Warm air leaves a cleaning robot partly through two level slots in its rear shell. This part fills one slot, lets the air out and keeps drips from running in.

Requirements:
- The slot is 70 × 10 mm with 4 mm corner radii, in an almost upright ABS wall 3.6 mm thick.
- About 0.5 L/s of air passes, some 10 K warmer than the room.
- Water may run down the wall from above when the robot is wiped or filled.
- It is seen from behind, so it must match the silver paint of the shell.
- It carries no load beyond a knock in cleaning.
- 400 are needed each year.

A drip running down the wall must be thrown clear of the air opening. The louvre therefore has a lip above the opening that stands 6 mm out from the wall, with its top level for the first 3.8 mm and then sloping down and outward. Water can stand on the level part, so the glue must run unbroken along the top edge. The sill below stands out only 1 mm, so water falls from the lip 5 mm in front of it.

The plug is 69.8 × 9.8 mm, which leaves 0.1 mm all round for glue. It reaches 6 mm inward, through the 3.6 mm wall, and so has the wall's full depth to bond to.

The air opening is 62 × 4.4 mm. At 0.5 L/s the air moves at about 0.0005 / 0.00027 = 1.9 m/s, so it offers little resistance.

It is printed in ABS, which bonds to the shell and takes the same paint. A part this small and simple needs no mould at 400 a year.

CAD program (build123d, mm):

```python
"""Louvre. The origin is the middle of the slot, on the wall's outer face; y points up and z out of the wall."""

from functools import cache
from build123d import *

LOUVRE_SLOT = (70, 10)


@cache
def make_louvre():
    with BuildPart() as louvre:
        with BuildSketch():
            RectangleRounded(LOUVRE_SLOT[0] - 0.2, LOUVRE_SLOT[1] - 0.2, 4)
        extrude(amount=6, both=True)
        with BuildSketch(Plane.YZ):
            Polygon((-6, 1), (-6, 7), (6, 7), (6, 2), (3.6, 6), (1.4, 6), (-3.4, 1), align=None)
        extrude(amount=LOUVRE_SLOT[0], both=True, mode=Mode.SUBTRACT)
        with BuildSketch(Plane((0, -1, 0))):
            RectangleRounded(LOUVRE_SLOT[0] - 8, 4.4, 2)
        extrude(amount=6, both=True, mode=Mode.SUBTRACT)
    return louvre.part


result = make_louvre()
```
